Design the hub of a free-running omni wheel, 260 mm across, for an outdoor robot. Distances run along the axle from the wheel's middle plane, outboard positive.

- Bearings: two 6004 (42 × 12 mm), at −26 to −14 and at 8 to 20 mm. Their outer rings turn with the wheel. A spacer up to 35.2 mm across lies between the inner rings.
- Seal: 42 mm outside, 7 mm wide, its outer face at −35 mm.
- Roller carriers: 18 arms, 16 mm thick and centred on the middle plane, with a common bore of 56 mm. Each has one M5 screw, evenly spaced on a 92 mm circle.
- Dust cap: its gasket lies on the hub's outboard face at 25 mm, with three M3 screws on a 49.6 mm circle.
- Room: rollers turn outside a radius of 66 mm; the axle beam ends at −42 mm.
- Load: 163 N standing, 490 N in a shock. The rollers pass on hardly any side force.
- Rain and grit; 120 a year.

Everything this hub locates is round and on one axis, so it is turned from 6061-T6 bar, tapped in a jig and anodised.

The bearings lie on both sides of the wheel's plane, 34 mm apart between centres, so the wheel doesn't overhang. Even in a shock the harder-worked one takes 490 × 20/34 = 288 N. Their outer rings turn under the load and would creep in a loose seat, so the bores are 0.02 mm under 42 mm. Each ring is pressed in from its own end against a 22 mm long waist, bored to 36 mm, which clears the spacer. The inboard bore runs on to take the seal.

The arms slide over a 55.94 mm seat and bear on a flange 108 mm across and 10 mm thick. That thickness gives the M5 threads two diameters, and the flange stays 12 mm inside the rollers' circle.

The 7 mm wall round the outboard bearing is just wide enough for the cap's M3 threads.

CAD program (build123d, mm):

```python
"""Omni hub."""

import math
from functools import cache
from build123d import *

PITCH = {2.5: 0.45, 3: 0.5, 4: 0.7, 5: 0.8, 6: 1, 8: 1.25}
BEARINGS = {"6204": (20, 47, 14), "6004": (20, 42, 12), "6804": (20, 32, 7), "6807": (35, 47, 7), "698": (8, 19, 6), "696": (6, 15, 5), "686": (6, 13, 5)}
LEAD_IN = 0.5
BORE_PRESS = 0.02
WHEEL_Y = 264
STUB_SEATS = (238, 272)
OMNI_HUB_Y = 228
OMNI_HUB_L = 61
OMNI_HUB_D = 56
OMNI_WAIST = 36
OMNI_FLANGE = 108
OMNI_PCD = 92
GASKET_GAP = 0.8
ROLLERS = 9
ARM_THICK = 16
HANG = (Align.CENTER, Align.CENTER, Align.MAX)


def polar(r, degrees):
    return r * math.cos(math.radians(degrees)), r * math.sin(math.radians(degrees))


def blend(before, corner, after):
    """Start, middle and end of the arc that rounds a corner (x, y, radius)."""
    p = Vector(*corner[:2])
    u, v = ((Vector(*q[:2]) - p).normalized() for q in (before, after))
    half = math.radians(u.get_angle(v)) / 2
    reach = corner[2] / math.tan(half)
    return p + u * reach, p + (u + v).normalized() * corner[2] * (1 / math.sin(half) - 1), p + v * reach


def outline(*corners):
    """A face through corners (x, y), or (x, y, radius) where they are round."""
    if sum(a[0] * b[1] - a[1] * b[0] for a, b in zip(corners, corners[1:] + corners[:1])) < 0:
        corners = corners[::-1]
    runs = [blend(corners[k - 1], c, corners[(k + 1) % len(corners)]) if len(c) > 2 else (Vector(*c),) for k, c in enumerate(corners)]
    edges = []
    for run, following in zip(runs, runs[1:] + runs[:1]):
        if len(run) > 1:
            edges.append(Edge.make_three_point_arc(*run))
        if (run[-1] - following[0]).length > 1e-6:
            edges.append(Edge.make_line(run[-1], following[0]))
    return Face(Wire(edges))


def lathe(*corners):
    """A half section (radius, z) to revolve about z."""
    return Plane.XZ * outline(*corners)


def down(places, by):
    return [p * Pos(0, 0, -by) for p in places]


def ring(pcd, count, z=0, start=0):
    return [Pos(*polar(pcd / 2, start + 360 * k / count), z) for k in range(count)]


def drill(places, d, depth):
    with Locations(*places):
        Cylinder(d / 2, depth, align=HANG, mode=Mode.SUBTRACT)


def tap(places, d, depth):
    """A blind tapped hole, drilled two pitches deeper than its thread."""
    drill(places, d, depth)
    drill(places, round(d - PITCH[d], 1), depth + 2 * PITCH[d])


OMNI_END = OMNI_HUB_Y + OMNI_HUB_L - WHEEL_Y
OMNI_SHOULDERS = (STUB_SEATS[0] + BEARINGS["6004"][2] - WHEEL_Y, STUB_SEATS[1] - WHEEL_Y)
OMNI_CAP_SCREWS = ring(OMNI_HUB_D - 6.4, 3, OMNI_END + GASKET_GAP + 3)
FORK_SCREWS = ring(OMNI_PCD, 2 * ROLLERS, ARM_THICK / 2, 90 / ROLLERS)


@cache
def make_omni_hub():  # z from the wheel's middle plane; a bearing is pressed in from each end
    start, face, r, bore, waist = OMNI_HUB_Y - WHEEL_Y, -ARM_THICK / 2, OMNI_HUB_D / 2 - 0.03, (BEARINGS["6004"][1] - BORE_PRESS) / 2, OMNI_WAIST / 2
    inner, outer = OMNI_SHOULDERS
    with BuildPart() as hub:
        revolve(lathe((bore + LEAD_IN, start), (r, start), (r, face - 10), (OMNI_FLANGE / 2, face - 10), (OMNI_FLANGE / 2, face), (r, face), (r, OMNI_END - LEAD_IN), (r - LEAD_IN, OMNI_END),
                      (bore + LEAD_IN, OMNI_END), (bore, OMNI_END - LEAD_IN), (bore, outer), (waist, outer), (waist, inner), (bore, inner), (bore, start + LEAD_IN)), Axis.Z)
        drill(down(FORK_SCREWS, ARM_THICK), 5, 10)
        tap(down(OMNI_CAP_SCREWS, GASKET_GAP + 3), 3, 7)
    return hub.part


result = make_omni_hub()
```
